This is the moving half of a drone arm's fold joint. Datum: the arm's axis at the joint face, x outward, z up.

- Arm: carbon tube, 65 mm outside, 60 inside, starting at x = 20, with 5.1 mm cross holes along y at x = 50. Leads need a 56 mm way.
- Fixed half: an 80 mm square flange with 6.6 mm holes at y, z = ±33. It also has a fork with a 32.1 mm gap, centred on z = 0, and an upright 10 mm pin at x = 0, y = 58.
- Bushes: two, 12 mm outside, each with a flange 18 mm wide and 1 mm thick.
- Catch: a spring strip 16 mm wide, lying on the side away from the pin, 38 mm from the axis, held at x = 50 and reaching past the face.

Rotors lift 1,460 N at x = 510. The joint is unscrewed at every trip and folds 155 degrees. Outdoors; 80 a year.

The face carries 1,460 N x 0.51 m = 745 N m. The two lower screws work 73 mm from the upper edge, so each pulls 5.1 kN. I mill the part from 7075 and have it anodised all over, the socket too. The tube goes in with sealant, because wet carbon corrodes bare aluminium. The flange is 80 mm square and 18 mm thick, with M8 holes for steel M6 inserts, because aluminium threads would wear with so many openings.

The tube sits 75 mm deep in a 65.1 mm socket. A 95 mm sleeve, slit 1.5 mm wide at top and bottom, closes on it by four M4 screws in lugs. Two short M5 screws enter the tube's cross holes from the sides. They fix its angle and leave the bore free. The 56 mm way has a 1 mm chamfer at the face, to spare the leads.

The single knuckle is 30 mm high. With two 1 mm bush flanges it fills 32 of the fork's 32.1 mm. Its 13 mm radius leaves 7 mm round the bushes. A notch 16.4 mm wide lets the catch lie flat across the flange.

The part in CadQuery (millimetres):

```python
"""Outer hinge."""

import math
import cadquery as cq

PIVOT_Y = 58
SOCKET_D = 65.1
WAY_D = 56
SLEEVE_D, SPINE_W, SPINE_R = 72, 18, 38
SPINE_BLEND = 8.5
SLIT_W, SAW_D, SAW_OUT = 1.5, 80, 62
LUG_TOP = 52
LUG_SCREW_Z = 45.5
LEAD_IN = 0.5
FLANGE_W, FLANGE_T, FLANGE_CUT, LOCK_Y = 80, 18, 4, 33
SLEEVE_L, SOCKET_X, HINGE_LUG_L, HINGE_CLAMP_X, HINGE_BOLT_X, HINGE_SLIT_X = 95, 20, 20, (80, 90), 50, 56
FLUTE_X, FLUTE_W, FLUTE_DEEP, FLUTE_R = (30, 70), 12, 1.5, 3.5
KNUCKLE_R = 13
KNUCKLE_HEEL = 4
KNUCKLE_FOOT = 48
KNUCKLE_H = 30
WAY_EDGE = 1
INSERT_D = 8
BUSH_D = 12
CATCH_W = 16
NOTCH_W = CATCH_W + 0.4
CLEAR = {3: 3.4, 4: 4.5, 5: 5.5, 6: 6.6, 8: 9}
BOTH = (-1, 1)


def polar(radius, angle, center=(0, 0)):
    a = math.radians(angle)
    return center[0] + radius * math.cos(a), center[1] + radius * math.sin(a)


def corners(x, y):
    return [(sx * x, sy * y) for sx in BOTH for sy in BOTH]


def sleeve(x, length, wide=SPINE_R, high=SPINE_R):
    """A round sleeve with four spines; a longer pair of spines makes the clamp lugs."""
    along_x = (False, True, True)
    return (
        cq.Workplane("YZ")
        .circle(SLEEVE_D / 2)
        .extrude(length)
        .union(cq.Workplane().box(length, 2 * SLEEVE_D, SPINE_W, centered=along_x))
        .union(cq.Workplane().box(length, SPINE_W, 2 * SLEEVE_D, centered=along_x))
        .edges("|X")
        .filter(lambda e: math.hypot(e.Center().y, e.Center().z) < SPINE_R)
        .fillet(SPINE_BLEND)
        .intersect(cq.Workplane().box(length, 2 * wide, 2 * high, centered=along_x))
        .translate((x, 0, 0))
    )


def socket():
    """The tube's socket with its lead-in; the cable way runs on to the joint's face."""
    r, way_r = SOCKET_D / 2, WAY_D / 2
    return (
        cq.Workplane("XY")
        .polyline([
            (SLEEVE_L, 0),
            (SLEEVE_L, r + LEAD_IN),
            (SLEEVE_L - LEAD_IN, r),
            (SOCKET_X, r),
            (SOCKET_X, way_r),
            (WAY_EDGE, way_r),
            (0, way_r + WAY_EDGE),  # spares the leads
            (0, 0),
        ])
        .close()
        .revolve(360, (0, 0), (1, 0))
    )


def knuckle():
    """Round about the pivot, with a square heel toward the joint's face."""
    side, heel = FLANGE_W / 2, PIVOT_Y - KNUCKLE_R
    pivot = (0, PIVOT_Y)
    heel_center = (KNUCKLE_HEEL - KNUCKLE_R, heel + KNUCKLE_HEEL)
    reach = math.hypot(FLANGE_T, PIVOT_Y - KNUCKLE_FOOT)
    touch = math.degrees(math.acos(KNUCKLE_R / reach) - math.atan2(PIVOT_Y - KNUCKLE_FOOT, FLANGE_T))
    return (
        cq.Workplane("XY")
        .moveTo(KNUCKLE_HEEL - KNUCKLE_R, heel)
        .lineTo(0, heel)
        .lineTo(0, side)
        .lineTo(FLANGE_T, side)
        .lineTo(FLANGE_T, KNUCKLE_FOOT)
        .lineTo(*polar(KNUCKLE_R, touch, pivot))
        .threePointArc(polar(KNUCKLE_R, (touch + 180) / 2, pivot), (-KNUCKLE_R, PIVOT_Y))
        .lineTo(-KNUCKLE_R, heel + KNUCKLE_HEEL)
        .threePointArc(polar(KNUCKLE_HEEL, 225, heel_center), (KNUCKLE_HEEL - KNUCKLE_R, heel))
        .close()
        .extrude(KNUCKLE_H / 2, both=True)
    )


def hinge_half():
    """Flange and clamp sleeve; the joint's face is at x = 0 and the pivot on the +y side."""
    half = (
        cq.Workplane()
        .box(FLANGE_T, FLANGE_W, FLANGE_W, centered=(False, True, True))
        .edges("|X")
        .chamfer(FLANGE_CUT)
        .union(sleeve(0, SLEEVE_L))
        .union(sleeve(SLEEVE_L - HINGE_LUG_L, HINGE_LUG_L, high=LUG_TOP))
        .cut(socket())
    )

    flute = (
        cq.Workplane()
        .box(FLUTE_X[1] - FLUTE_X[0], FLUTE_W, FLUTE_DEEP)
        .edges("|Z")
        .fillet(FLUTE_R)
    )
    for s in BOTH:
        half = half.cut(flute.translate((sum(FLUTE_X) / 2, 0, s * (SPINE_R - FLUTE_DEEP / 2))))

    # The two tracks of a slitting saw that comes from the mouth
    slits = (
        cq.Workplane("XZ")
        .pushPoints([(HINGE_SLIT_X + SAW_D / 2, s * SAW_OUT) for s in BOTH])
        .slot2D(2 * SAW_D, SAW_D)
        .extrude(SLIT_W / 2, both=True)
    )
    # notch for the catch
    notch = (
        cq.Workplane()
        .box(FLANGE_T, FLANGE_T, NOTCH_W, centered=(False, False, True))
        .translate((0, -SPINE_R - FLANGE_T, 0))
    )
    return half.cut(slits).cut(notch)


def make_outer_hinge():
    lug_bores = (
        cq.Workplane("XZ")
        .pushPoints([(x, s * LUG_SCREW_Z) for x in HINGE_CLAMP_X for s in BOTH])
        .circle(CLEAR[4] / 2)
        .extrude(SPINE_W / 2, both=True)
    )
    insert_bores = (
        cq.Workplane("YZ")
        .pushPoints(corners(LOCK_Y, LOCK_Y))
        .circle(INSERT_D / 2)
        .extrude(FLANGE_T)
    )
    pivot_bore = (
        cq.Workplane("XY", origin=(0, PIVOT_Y, 0))
        .circle(BUSH_D / 2)
        .extrude(KNUCKLE_H / 2, both=True)
    )
    hinge = hinge_half().union(knuckle()).cut(lug_bores).cut(insert_bores).cut(pivot_bore)

    # Two screws, face to face, reach into close holes in the tube and leave its bore free for the leads.
    for s in BOTH:
        hinge = hinge.cut(
            cq.Workplane("XZ", origin=(HINGE_BOLT_X, s * SPINE_R, 0)).circle(5 / 2).extrude(s * 6)
        )
    return hinge


result = make_outer_hinge()
```
